A pump shaft takes up to 141 N m from a coupling and turns a cylinder barrel at up to 3,000 rpm in oil at 80 °C. Measured from the mounting face, its 22 mm coupling end starts at -46 mm and holds a 6 x 6 x 32 key; a seal lip runs at about 0.5 mm, a 25 mm tapered roller bearing sits from 6 to 21 mm, and a 20 mm one from 134 to 149 mm behind a 1 mm shim. The barrel and a retainer ball slide on an involute spline of module 0.7 with 42 teeth at 25°, their hubs lying between 57 and 89 mm, and the pistons push the barrel sideways with 8.2 kN at 72 mm. The front bearing is pressed on over the seal's track, the rear one must come off by hand for shimming, and 3,000 shafts are made a year.

Bending decides the middle of this shaft and torsion its end. With bearing centres 128 mm apart, the side load gives 8.2 kN x 58.5 x 69.5 / 128 = 260 N m, or about 125 MPa at the spline's 27.65 mm root. At the coupling end the keyway leaves about 18.5 mm round an M8 end hole, where 141 N m makes some 120 MPa in torsion.

The shaft is turned from 16MnCr5 and case-hardened. The core stays tough, while the spline flanks and the seal's track get a hard skin.

The spline spans the 72 mm station, so the side force meets support there and does not tip the barrel. The neck on either side is 27.5 mm, just under that root, which lets the hob run out.

The seal's track is 24.9 mm, so the 25 mm bearing passes over it without scratching it. That bearing is then pressed on a 25.015 mm seat against a 31 mm collar. The rear journal is 19.99 mm, a sliding fit.

The model, in CadQuery:

```python
"""Shaft."""

from math import acos, cos, degrees, radians, sin, tan
import cadquery as cq

TRACK_D = 24.9
TRACK_END = 4
FRONT_BEARING, FRONT_BEARING_X = (25, 47, 15, 11.5), 6
REAR_BEARING, REAR_BEARING_X = (20, 42, 15, 12), 149
SEAT_D = FRONT_BEARING[0] + 0.015  # m5
JOURNAL_D = REAR_BEARING[0] - 0.01  # g6, hardened: the rear cone slides off by hand for the shim and the rotating group
NOSE_D, NOSE_X, SHOULDER_X, TIP_D, TIP_L = 22, -46, -10, 19, 1.5
KEY_W, KEY_L, KEY_X, KEYWAY_DEPTH = 6, 32, -27, 3.5
END_M, END_THREAD, END_DRILL = 8, 16, 22
COLLAR_D, NECK_D, JOURNAL_X = 31, 27.5, 133  # under 4 minutes of slope in the bearings at 280 bar
MODULE, TEETH, PRESSURE_ANGLE, SPLINE_X, BACKLASH = 0.7, 42, 25, (58, 79), 0.2  # bears at the pivot, where the pistons' side load acts
SPLINE_D = MODULE * (TEETH + 2)
SPLINE_ROOT_D = MODULE * (TEETH - 2.5)


def polar(r, angle):
    return r * cos(radians(angle)), r * sin(radians(angle))


def turned(profile):
    """A piece turned from round bar, through points (diameter, z) that start and end on the axis."""
    return cq.Workplane("XZ").polyline([(d / 2, z) for d, z in profile]).close().revolve(360, (0, 0), (0, 1))


def spline(outside, root, play, z, length):
    """The involute spline, up from z; play is added to the thickness of each tooth."""
    pitch_r = MODULE * TEETH / 2
    base_r = pitch_r * cos(radians(PRESSURE_ANGLE))
    roll = lambda r: acos(min(base_r / r, 1))
    involute = lambda r: degrees(tan(roll(r)) - roll(r))
    half = lambda r: 90 / TEETH + degrees(play / 2 / pitch_r) + involute(pitch_r) - involute(r)
    radii, step = (root / 2, pitch_r, outside / 2), 360 / TEETH
    section = cq.Workplane("XY", origin=(0, 0, z)).moveTo(*polar(radii[0], -half(radii[0])))
    for a in (k * step for k in range(TEETH)):
        up, down = ([polar(r, a + side * half(r)) for r in radii] for side in (-1, 1))
        section = (
            section.threePointArc(up[1], up[2])
            .threePointArc(polar(radii[2], a), down[2])
            .threePointArc(down[1], down[0])
            .threePointArc(polar(radii[0], a + step / 2), polar(radii[0], a + step - half(radii[0])))
        )
    return section.close().extrude(length)


COLLAR_X = FRONT_BEARING_X + FRONT_BEARING[2]
SHAFT = [(0, NOSE_X), (TIP_D - 1, NOSE_X), (TIP_D, NOSE_X + 0.5), (TIP_D, NOSE_X + TIP_L), (NOSE_D - 1, NOSE_X + TIP_L), (NOSE_D, NOSE_X + TIP_L + 0.5), (NOSE_D, SHOULDER_X),
         (TRACK_D - 1.4, SHOULDER_X), (TRACK_D, SHOULDER_X + 2), (TRACK_D, TRACK_END), (SEAT_D, TRACK_END + 1), (SEAT_D, COLLAR_X),
         (COLLAR_D, COLLAR_X), (COLLAR_D, COLLAR_X + 4), (NECK_D, COLLAR_X + 9), (NECK_D, SPLINE_X[0] - 3), (SPLINE_D, SPLINE_X[0]), (SPLINE_D, SPLINE_X[1]),
         (NECK_D, SPLINE_X[1] + 3), (NECK_D, JOURNAL_X), (JOURNAL_D, JOURNAL_X), (JOURNAL_D, REAR_BEARING_X), (JOURNAL_D - 2, REAR_BEARING_X + 1),
         (0, REAR_BEARING_X + 1)]

# the gaps between the spline's teeth
gap_z, gap_l = SPLINE_X[0] - 4, SPLINE_X[1] - SPLINE_X[0] + 8
gaps = (
    cq.Workplane("XY", origin=(0, 0, gap_z))
    .circle(SPLINE_D)
    .extrude(gap_l)
    .cut(spline(SPLINE_D + 0.2, SPLINE_ROOT_D, -BACKLASH / 2, gap_z, gap_l))
)

keyway = cq.Workplane("ZX", origin=(0, NOSE_D / 2, KEY_X)).slot2D(KEY_L, KEY_W).extrude(-KEYWAY_DEPTH)

# the tapped hole in the nose, with its countersink and the drill's point
drill_d = END_M - 1.25
end_hole = turned([
    (0, NOSE_X), (END_M + 3, NOSE_X), (END_M, NOSE_X + 1.5), (END_M, NOSE_X + END_THREAD),
    (drill_d, NOSE_X + END_THREAD), (drill_d, NOSE_X + END_DRILL), (0, NOSE_X + END_DRILL + 0.18 * drill_d),
])

result = turned(SHAFT).cut(gaps).cut(keyway).cut(end_hole)
```
